This housing pitches a robot's tool 125° up and down inside a fork 96 mm wide. The datum is the point where pitch and roll axes cross.

- Near side: pitch reducer, face at 37, pilot 24 mm, eight M5 threads on 38, reachable only from inside.
- Far side: journal flange, face at 40, spigot 52 mm reaching in to 30, four M4 screws on 64.
- Front: roll reducer, flange face at 124, eight M4 screws on 78. Its 68 mm case and a 67 mm flange behind it reach back to 94, and a 44 mm bearing housing to 30.
- Centre: greased bevel gears, their teeth within a 26 mm radius. Grease must be filled and drained.

Both pitch bearings must line up. The load is 10 kg, 216 mm from the pitch axis; peak pitch torque is 74 N·m. M5 screws on soft metal are tightened to 6 kN. Weight here costs payload. 400 a year.

Weight counts, so the body is aluminium A356, sand cast round one core that forms the gear room, 60 mm across and 52 wide. The core runs on to the outside, 46 mm thick through the journal seat and 38 and then 62 mm through the front bores: there the mould holds it, the sand comes out, and 3 mm a side is left to bore. Only the seats are machined.

The pitch reducer's 24 mm pilot bore and the 52 mm journal seat are both bored from the far side in one set-up, so they line up. The reducer's screws also go in through the journal seat and clamp an 8 mm wall. Peak torque asks 74/0.019 = 3.9 kN of them; friction gives 8 × 6 × 0.15 = 7.2 kN.

The hub is 80 mm between faces and the front part 90, less than the fork's 96 mm; a small threaded boss on the near side of the front part stands out to 48 mm from the centre. That is half the fork's width and leaves no gap, so the boss sits well forward, 110 mm from the pitch axis, where it passes 4 mm clear of the arm's upper edge at 125°. At 88 mm it would rub along the near arm when pitched up beyond about 110°, and a hose clip or screw on it would strike the arm. The clip must point forward. Beside the 68 mm front bore, 11 mm of wall holds the M4 threads. Behind it a 44 mm bore leads into the gear room. M10 × 1 grease ports open above and below.

CAD program (CadQuery, mm):

```python
"""Wrist body."""

import math
import cadquery as cq

DRAFT = 1.5
PITCH = {4: 0.7, 5: 0.8}
CLEAR = {5: 5.5}
LEAD = 0.5
RAMP, RAMP_L = 1.2, 2.08  # the 30 degree lead-in over which an O-ring or a lip goes on
ZERO_KEY = 8  # each axis has a milled slot in both its links; it stands at zero when a key of this width enters the two
HUB_Y, WRIST_NOSE = 40, 124
WRIST_BOSS, WRIST_BOSS_Y = (-110, 0), -48  # an M5 for the clip of the user's hose; so far forward, it clears the fork's near arm at full pitch
WRIST_ROWS = [(-126, -47, 47, -45, 45, 2.1, 0), (-118, -51, 51, -45, 45, 2.5, 0), (-100, -57, 57, -45, 45, 3.2, 0), (-76, -58, 58, -45, 45, 3.6, 0),
              (-62, -53, 53, -42, 42, 3.6, 0), (-48, -40, 40, -38, 38, 3.4, 0), (-30, -35, 35, -36, 36, 3.2, 0), (0, -34, 34, -36, 36, 3.2, 0)]
J5_OUTPUT_D = 56
J5_OUTPUT_Y = 37
J5_PILOT_D = 24
TRUNNION_D = 52
CARTRIDGE_D = 44
CARTRIDGE_X = 84
J6_CASE_D = 68


def tapped(places, size, depth):
    """Threads that go in against the workplane's normal, each with the end of its core drill."""
    deep = depth + math.ceil(2 * PITCH[size])
    threads = places.circle(size / 2).extrude(-depth)
    return threads.union(places.circle((size - PITCH[size]) / 2).extrude(-deep))


def smooth_edge(poles):
    """A cubic B-spline with these poles and evenly spaced knots, drawn through its knots."""
    inner = [(poles[1] * 3 - poles[2]) * 0.5, *poles[2:-2], (poles[-2] * 3 - poles[-3]) * 0.5]
    knots = [(a + b * 4 + c) * (1 / 6) for a, b, c in zip(inner, inner[1:], inner[2:])]
    points = [poles[0], *knots, poles[-1]]
    ends = [(poles[1] - poles[0]) * 3, (poles[-1] - poles[-2]) * 3]
    return cq.Edge.makeSpline(points, tangents=ends, parameters=[float(k) for k in range(len(points))], scale=False)


def flowing_section(x, y0, y1, z0, z1, power, mid):
    """The outline across x: y0 to y1 wide at the parting mid, z0 to z1 high; power from 2, an ellipse, to 7, nearly square.

    The width lies along the part's z, the height along its -y."""
    y, half, edges = (y0 + y1) / 2, (y1 - y0) / 2, []
    for high in (z1 - mid, z0 - mid):
        lean = math.tan(math.radians(DRAFT)) * abs(high)
        turns = [k * math.pi / 400 for k in range(401)]
        rise = [abs(math.sin(t)) ** (2 / power) if 0 < k < 400 else 0 for k, t in enumerate(turns)]
        fine = [cq.Vector(x, -(mid + high * r), y + (half - lean * r) * math.copysign(abs(math.cos(t)) ** (2 / power), math.cos(t)))
                for t, r in zip(turns, rise)]
        run = [0]
        for a, b in zip(fine, fine[1:]):
            run.append(run[-1] + (b - a).Length)
        poles = [fine[0]]
        for k in range(1, 16):
            s = run[-1] * k / 16
            i = sum(length <= s for length in run) - 1
            poles.append(fine[i] + (fine[i + 1] - fine[i]) * ((s - run[i]) / (run[i + 1] - run[i])))
        poles.append(fine[-1])
        edges.append(smooth_edge(poles))
    return cq.Wire.assembleEdges(edges)


def flowing(rows, count=12):
    """A smooth body through rows (x, y0, y1, z0, z1, n, mid), drafted from mid."""
    steps = [b[0] - a[0] for a, b in zip(rows, rows[1:])]
    rates = [[(v - u) / h for u, v in zip(a, b)] for a, b, h in zip(rows, rows[1:], steps)]
    slopes = [rates[0], *([2 * p * q / (p + q) if p * q > 0 else 0 for p, q in zip(a, b)] for a, b in zip(rates, rates[1:])), rates[-1]]
    wires = []
    for i in range(count):
        s, k = i * sum(steps) / (count - 1), 0
        while k < len(steps) - 1 and s > steps[k]:
            s, k = s - steps[k], k + 1
        t, h = s / steps[k], steps[k]
        r = [(1 + 2 * t) * (1 - t) ** 2 * a + t * (1 - t) ** 2 * h * p + t * t * (3 - 2 * t) * b + t * t * (t - 1) * h * q
             for a, b, p, q in zip(rows[k], rows[k + 1], slopes[k], slopes[k + 1])]
        wires.append(flowing_section(*r))
    return cq.Workplane(obj=cq.Solid.makeLoft(wires))


# casting
hub = (
    cq.Workplane("XY")
    .polyline([(0, -HUB_Y - 2), (41, -HUB_Y - 2), (42.5, 0), (41, HUB_Y + 2), (0, HUB_Y + 2)])
    .close()
    .revolve(360, (0, 0), (0, 1))
    .faces("<Y or >Y")
    .edges()
    .fillet(3)
)
boss_root = 10 + (-HUB_Y - WRIST_BOSS_Y) * math.tan(math.radians(2))
clip_boss = (
    cq.Workplane("XY", origin=(WRIST_BOSS[0], 0, WRIST_BOSS[1]))
    .polyline([(0, -HUB_Y), (boss_root, -HUB_Y), (10, WRIST_BOSS_Y), (0, WRIST_BOSS_Y)])
    .close()
    .revolve(360, (0, 0), (0, 1))
    .faces("<Y")
    .edges()
    .fillet(1.5)
)
wrist_casting = flowing(WRIST_ROWS, count=20).union(hub).union(clip_boss)

# for the mitre gears
wrist_room = cq.Workplane("ZX", origin=(0, -26, 0)).circle(30).extrude(52).edges("<Y or >Y").fillet(3)

# faces and seats across the hub; the output's seat is bored in line with the trunnion's seat
hub_bores = (
    cq.Workplane("XY")
    .polyline([
        (0, -HUB_Y - 3), (44, -HUB_Y - 3), (44, -HUB_Y),
        ((J5_OUTPUT_D + 1) / 2, -HUB_Y), ((J5_OUTPUT_D + 1) / 2, -J5_OUTPUT_Y),
        (J5_PILOT_D / 2, -J5_OUTPUT_Y), (J5_PILOT_D / 2, 8 - J5_OUTPUT_Y),
        (25, 8 - J5_OUTPUT_Y), (25, 0),
        (TRUNNION_D / 2, 0), (TRUNNION_D / 2, HUB_Y - RAMP_L), (TRUNNION_D / 2 + RAMP, HUB_Y),
        (44, HUB_Y), (44, HUB_Y + 3), (0, HUB_Y + 3),
    ])
    .close()
    .revolve(360, (0, 0), (0, 1))
)

# nose, reducer seat and cartridge seat
nose_bores = (
    cq.Workplane("XY")
    .polyline([
        (-131, 0), (-131, 55), (-WRIST_NOSE, 55),
        (-WRIST_NOSE, J6_CASE_D / 2 + RAMP), (-WRIST_NOSE + RAMP_L, J6_CASE_D / 2), (-CARTRIDGE_X, J6_CASE_D / 2),
        (-CARTRIDGE_X, CARTRIDGE_D / 2 + LEAD), (-CARTRIDGE_X + LEAD, CARTRIDGE_D / 2), (-18, CARTRIDGE_D / 2), (-18, 0),
    ])
    .close()
    .revolve(360, (0, 0), (1, 0))
)

output_holes = (
    cq.Workplane("ZX", origin=(0, -J5_OUTPUT_Y, 0))
    .polarArray(19, 22.5, 360, 8)
    .circle(CLEAR[5] / 2)
    .extrude(J5_OUTPUT_Y - 25)
)
clip_thread = tapped(cq.Workplane("XZ", origin=(WRIST_BOSS[0], WRIST_BOSS_Y, WRIST_BOSS[1])).pushPoints([(0, 0)]), 5, 8)
trunnion_threads = tapped(cq.Workplane("ZX", origin=(0, HUB_Y, 0)).polarArray(32, 45, 360, 4), 4, 9)
reducer_threads = tapped(cq.Workplane("ZY", origin=(-WRIST_NOSE, 0, 0)).polarArray(39, 22.5, 360, 8), 4, 10)

slot_start, slot_end = -WRIST_NOSE - 6, -54
zero_slot = (
    cq.Workplane("XZ", origin=((slot_start + slot_end) / 2, 46, 0))
    .slot2D(slot_end - slot_start + ZERO_KEY, ZERO_KEY)
    .extrude(46 - (HUB_Y + 0.5))
)

# The grease room has one port to fill and one to let out; both open to the outside
filler = (
    cq.Workplane("XY", origin=(0, 0, 26))
    .circle(5)
    .extrude(13.5)
    .union(cq.Workplane("XY", origin=(0, 0, 39.5)).circle(8).extrude(6))
)
outlet = filler.mirror("XY")

result = (
    wrist_casting
    .cut(wrist_room)
    .cut(hub_bores)
    .cut(nose_bores)
    .cut(output_holes)
    .cut(clip_thread)
    .cut(trunnion_threads)
    .cut(reducer_threads)
    .cut(zero_slot)
    .cut(filler)
    .cut(outlet)
)
```
